On one side of a robot's elbow, a tapered roller bearing of 65 x 100 x 23 mm sits in a 100 mm bore, its outer ring ending 10 mm below the housing's outer face. This part holds that ring against up to 25 kN of outward thrust. It also carries a 75 x 90 x 8 mm shaft seal, which runs on a 75 mm spacer turning in the middle. The bearing cage must stay free inside 90 mm. The housing has four M6 threads on a 122 mm circle. A lever swings past 16 mm outside the face, so nothing may reach that far. Preload is set with shims at the opposite bearing. The air is dusty, and we build 500 a year.

Everything here is round and concentric, so I turn it from 6061-T6 in two chuckings.

A spigot of 99.88 mm enters the bore and reaches down exactly 10 mm to the bearing's ring. The opposite side has the shims, so this length needs no adjusting. The bore is 90 mm straight through. It takes the seal and clears the cage with one diameter. The spigot's end is a ring of about 1,290 mm², so 25 kN presses on it with only 19 MPa.

The flange is 140 mm across and 10 mm thick. It stays 6 mm clear of the lever, provided the screw heads don't stand up, so the four holes are counterbored 11 mm wide and 6 mm deep, the full height of an M6 head. Each screw carries 6.3 kN. A chamfer at the mouth leads the seal in, and another leads the spigot into the housing.

The model, in CadQuery:

```python
"""Elbow retainer."""

import cadquery as cq

CLEAR = {3: 3.4, 4: 4.5, 5: 5.5, 6: 6.6, 8: 9, 10: 11, 12: 13.5, 16: 17.5}
BIG_BEARING = (65, 100, 23)
LEVER_SEAL = (75, 90, 8)
COLLAR = 25
CUP_END = COLLAR + BIG_BEARING[2]
CAP_T = 10
ELBOW_HUB = 78
ELBOW_LEFT = 136


def cap_profile(d, thick, seat, spigot, bore):
    """A cap whose spigot bears on an outer bearing ring; with a bore it holds a lip seal."""
    r = seat / 2 - 0.06
    inside = [(bore / 2 + 0.8, thick), (bore / 2, thick - 0.8), (bore / 2, -spigot)]
    return [(r - 0.6, -spigot), (r, 0.6 - spigot), (r, 0), (d / 2, 0), (d / 2, thick - 1.5), (d / 2 - 1.5, thick), *inside]


ELBOW_RETAINER = cap_profile(140, CAP_T, BIG_BEARING[1], ELBOW_LEFT - ELBOW_HUB - CUP_END, LEVER_SEAL[1])

result = (
    cq.Workplane("XZ")
    .polyline(ELBOW_RETAINER)
    .close()
    .revolve(360, (0, 0, 0), (0, 1, 0))
    .copyWorkplane(cq.Workplane("XY", origin=(0, 0, CAP_T)))
    .polarArray(61, 0, 360, 4)
    .cboreHole(CLEAR[6], 11, 6)
)
```
